- The front of a bench plate reader: it frames the plate door and holds two switches.
- Datum: x from the case's middle (right positive), y forward from the chassis front wall, z up from the bench.
- Front wall: 4.5 mm holes at x = ±95, z = 23 and x = ±85, z = 201, for M4 screws from behind.
- The cover behind is 216 wide, with its top at z = 216.
- Door, shut: x = -93.3 to 19.8, from z = 119.8 up to an arch of radius 400, highest at 194.7 near its right end. Its face is bowed to radius 460 about z = 112, 28 forward at most. The door's frame stands behind it, front face at y = 14.5.
- Power switch at x = 81.5, z = 45: snaps into a 2 mm panel with a 12.9 x 19.2 cut-out; pressed with 5 N.
- Eject button at x = 81.5, z = 83: M6 bush and nut; 3 N.
- Wiped with 70% ethanol. 600 a year.

A bowed face, an arched opening, two switch seats and four screw bosses in one piece call for a moulding. It is ABS, painted silver; the paint's resistance to ethanol is still to be tested.

The wall is 3 mm nearly everywhere, so it cools evenly. The outer sides and the opening have 4° of draft. All panels share the door's 460 mm bow, at three levels, and the one above and to the left of the door has its crown at 28 mm, so the shut door lies flush with it.

The opening leaves 0.8 mm on each side of the door at its rear edge. Its 3 mm walls run back to y = 15, half a millimetre short of the door's frame.

The power switch sits in a recess about 6 mm deep with sides sloping 18°, to let a finger in. Its floor is thinned to 2 mm because the switch's catches need that. The button has a round dish.

Each boss takes an 8 mm long M4 insert, melted in. Beyond it the boss is cored to 3 mm from the face, as a solid boss would leave a sink mark. The insert's hole is 5.6 mm wide, as such M4 inserts usually need; a 5 mm hole would be 0.6 mm too tight. The boss is 9.4 mm wide at its rear end, which leaves 1.9 mm of wall round the insert.

CAD program (build123d, mm):

```python
"""Bezel. Here y runs to the rear, against the brief's y, so the face lies at negative y."""

from functools import cache
from math import radians, tan
from build123d import *

Y = Vector(0, 1, 0)
CUT, BASE = Mode.SUBTRACT, (Align.CENTER, Align.CENTER, Align.MIN)


def pair(middle, span):
    return middle - span / 2, middle + span / 2


WIDTH = 216
TOP = 216
BOW_R, BOW_Z, WALL, DRAFT, BLEND = 460, 112, 3, 4, 1.2
LOW, MID, HIGH, CHIN = -28, -32.5, -36, 6.5
SPLIT_X, SPLIT_Z, LOWER_SPLIT_X, UPPER_SPLIT_Z = 19.5, 120, 23, 118.5
OPEN_LEFT, OPEN_TOP, ARCH_TOP, ARCH_R, BROW_Y, REVEAL_Y = -93, 182.5, 194.5, 400, -18, -15
BUTTON, ROCKER, ROCKER_CUTOUT = Vector(81.5, -27, 83), Vector(81.5, -21.5, 45), (12.9, 19.2)
BEZEL_SCREWS = [Vector(side * x, 0, z) for side in (-1, 1) for x, z in ((95, 23), (85, 201))]


def rectangle(xs, ys, r=0, mode=Mode.ADD):
    """Adds a rectangle between two x and two y to the open sketch."""
    with Locations((sum(xs) / 2, sum(ys) / 2)):
        size = abs(xs[1] - xs[0]), abs(ys[1] - ys[0])
        RectangleRounded(*size, r, mode=mode) if r else Rectangle(*size, mode=mode)


def block(xs, ys, zs, mode=Mode.ADD):
    with Locations((min(xs), min(ys), min(zs))):
        Box(*(abs(b - a) for a, b in (xs, ys, zs)), align=Align.MIN, mode=mode)


def posts(points, way, d, length, mode=Mode.ADD):
    with Locations(*[Plane(p, z_dir=way) for p in points]):
        Cylinder(d / 2, length, align=BASE, mode=mode)


def holes(points, way, d, depth):
    posts(points, way, d, depth, CUT)


def front(y):
    """A sketch plane at y, seen from the front: its axes are x and z."""
    return Plane.XZ.offset(-y)


def drafted(length, angle, mode=Mode.ADD):
    """Extrudes the last sketch along y, narrowing it by the draft angle."""
    for solid in extrude(amount=abs(length), dir=Y * length, mode=Mode.PRIVATE).solids():
        start = solid.faces().sort_by(Axis((0, 0, 0), Y * length))[0]
        sides = [face for face in solid.faces() if abs(face.normal_at().Y) < 0.5]
        add(solid.draft(sides, Plane(start.center(), z_dir=Y * length), angle), mode=mode)


def bow(crown):
    """All that lies behind the bezel's bowed face, whose crown is at y = crown."""
    with BuildPart() as drum:
        with BuildSketch(Plane.YZ), Locations((crown + BOW_R, BOW_Z)):
            Circle(BOW_R)
        extrude(amount=WIDTH, both=True)
    return drum.part


def opening(y, length, angle, grow=0, top=TOP):
    """The arched opening, as wide as it is at y, drawn from there along y."""
    grow -= y * tan(radians(DRAFT))
    with BuildPart() as room:
        with BuildSketch(front(y)):
            with Locations((SPLIT_X - 1.5, ARCH_TOP - ARCH_R)):
                Circle(ARCH_R + grow)
            rectangle((OPEN_LEFT - grow, SPLIT_X + grow), (SPLIT_Z - grow, top + grow), mode=Mode.INTERSECT)
        drafted(length, angle)
    return room.part


def panel(xs, zs, crown, inset):
    with BuildPart() as raised:
        with BuildSketch(front(0)):
            rectangle((xs[0] + inset, xs[1] - inset), (zs[0] + inset, zs[1] - inset))
        drafted(-40, DRAFT)
        if corners := [e for e in raised.edges() if abs(e.center().X) > WIDTH / 2 - 8 and abs(e.center().Z - BOW_Z) > 95 and -30 < e.center().Y < -10]:
            fillet(corners, 1 if inset else WALL)
        add(bow(crown + inset), mode=Mode.INTERSECT)
        fillet(max(raised.faces().filter_by(GeomType.CYLINDER), key=lambda f: f.area).edges(), 0.8 if inset else BLEND)
    return raised.part


def bezel_body(inset):
    """The bezel as a full body; with an inset, the room inside it."""
    left, right = pair(0, WIDTH)
    with BuildPart() as body:
        add(panel((left, SPLIT_X + 15), (SPLIT_Z - 15, TOP), LOW, inset))
        add(panel((SPLIT_X - 15, right), (CHIN, SPLIT_Z), MID, inset))
        add(panel((SPLIT_X, right), (SPLIT_Z - 15, SPLIT_Z + 15), MID, inset))
        add(panel((left, LOWER_SPLIT_X), (CHIN, SPLIT_Z), HIGH, inset))
        add(panel((SPLIT_X, right), (UPPER_SPLIT_Z, TOP), HIGH, inset))
    return body.part


@cache
def bezel_skin():
    """The bezel's outside, before it is hollowed."""
    with BuildPart() as skin:
        add(bezel_body(0))
        add(opening(-40, 40 + BROW_Y, DRAFT), mode=CUT)
        add(opening(-40, 40 + REVEAL_Y, DRAFT, top=OPEN_TOP), mode=CUT)
        with Locations(Plane(BUTTON, z_dir=-Y)):
            Cone(6.5, 11.5, 8, align=BASE, mode=CUT)
        holes([BUTTON], Y, 6.2, 2.5)
        with BuildSketch(front(ROCKER.Y)):
            rectangle(pair(ROCKER.X, 17.5), pair(ROCKER.Z, 22.5), 2)
        drafted(-10, -18, CUT)
        block(pair(ROCKER.X, ROCKER_CUTOUT[0]), (ROCKER.Y, ROCKER.Y + 2), pair(ROCKER.Z, ROCKER_CUTOUT[1]), CUT)
    return skin.part


with BuildPart() as room:
    add(bezel_body(WALL))
    add(opening(REVEAL_Y, -25, -DRAFT, WALL), mode=CUT)
    with Locations(Plane(BUTTON + Y * 2.5, z_dir=-Y)):
        Cone(8, 13, 8, align=BASE, mode=CUT)
    with BuildSketch(front(ROCKER.Y + 2)):
        rectangle(pair(ROCKER.X, 21.5), pair(ROCKER.Z, 26.5), 4)
    drafted(-12, -18, CUT)
    with Locations(*[Plane(p, z_dir=-Y) for p in BEZEL_SCREWS]):
        Cone(4.7, 5.1, 36, align=BASE, mode=CUT)
with BuildPart() as bezel:
    add(bezel_skin())
    add(room.part, mode=CUT)
    for p, crown in zip(BEZEL_SCREWS, (HIGH, LOW, MID, HIGH)):
        depth = -crown - WALL - (p.Z - BOW_Z) ** 2 / BOW_R / 2
        holes([p], -Y, 5.6, 8)  # for a melted-in M4 insert
        with Locations(Plane(p - Y * 8, z_dir=-Y)):
            Cone(2.7, 2.5, depth - 8, align=BASE, mode=CUT)

result = bezel.part
```
